- Two identical aluminium motor housings are bolted face to face in a wafer robot. A shaft from the lower motor runs up through the upper one, so their axes must coincide. This part aligns them.
- Datum: the common axis and the joint face.
- Each housing has a register in its joint face, 132 mm in diameter (H7) and 3.05 mm deep.
- The motors' coils come within 3 mm of the joint on both sides, and are 123 mm across outside. Rotor and shaft turn inside them.
- Four M5 screws outside the registers clamp the housings. The joint faces must meet fully, and a separate dowel sets their angle.
- Load: only what it takes to bring the housings into line during assembly.
- The housings warm up with the motors.
- One per robot, 300 a year.

With identical housings, neither can have a spigot for the other. A loose ring in both registers does the same work, and the housings stay one part number. I turn it from 6061-T6 tube.

- The outside is 131.98 mm, 0.02 mm under the registers. That is about the closest fit that still goes together by hand.
- The ring is 5.7 mm high, in 6.1 mm of register. At 6 mm it would keep 0.1 mm free, but only at nominal size. Its height and both register depths are to ISO 2768-m, ±0.1 mm each. At worst a 6.1 mm ring would stand in 5.9 mm of register and hold the joint faces 0.2 mm apart. At 5.7 mm, at least 5.9 - 5.8 = 0.1 mm stays free, and the housings close on their joint faces and not on the ring.
- The bore is 124 mm. It leaves a 4 mm wall, and passes the 123 mm coils with 0.5 mm all round.
- Aluminium grows with the housings. A steel ring would gain about 132 x 0.000012 x 10 = 0.016 mm of play for every 10 K.
- Both outer edges have a 0.4 mm chamfer, so the ring starts squarely in either housing.

The part in build123d (millimetres):

```python
"""Centring ring. Its lower end is on z = 0, the floor of the lower register, and the housings' joint face at z = 3.05."""

from build123d import *

UP = (0, 0, 1)
RIGHT = (1, 0, 0)
SNUG = 0.02
LEAD_IN = 0.4
CENTRING_D, CENTRING_H = 132, 5.7  # the two registers are 6.1 deep together, and 5.9 at worst
LOW = (Align.CENTER, Align.CENTER, Align.MIN)
CUT = Mode.SUBTRACT


def facing(point, way):
    """A place whose z axis looks along way."""
    return Location(Plane(origin=point, x_dir=RIGHT if abs(way[2]) == 1 else Vector(UP).cross(Vector(way)), z_dir=way))


def on_z(points, z, way=UP, about=(0, 0)):
    return [facing((x + about[0], y + about[1], z), way) for x, y in points]


def disc(d, z0, z1, at=((0, 0),), mode=Mode.ADD):
    with Locations(*on_z(at, z0)):
        Cylinder(d / 2, z1 - z0, align=LOW, mode=mode)


def bore(d, z0, z1, at=((0, 0),)):
    disc(d, z0, z1, at, CUT)


def break_rims(part, rims, size=LEAD_IN, about=(0, 0)):
    """Chamfers the round edges about an upright axis that are given as (diameter, height)."""
    rounds = part.edges().filter_by(GeomType.CIRCLE)
    chamfer([e for e in rounds for d, z in rims if abs(2 * e.radius - d) < 0.15 and (e.arc_center - Vector(*about, z)).length < 0.01], size)


def ring(outer, inner, height):
    with BuildPart() as piece:
        disc(outer, 0, height)
        bore(inner, 0, height)
    return piece.part


outside = CENTRING_D - SNUG
with BuildPart() as piece:
    add(ring(outside, CENTRING_D - 8, CENTRING_H))
    break_rims(piece, [(outside, 0), (outside, CENTRING_H)])

result = piece.part
```
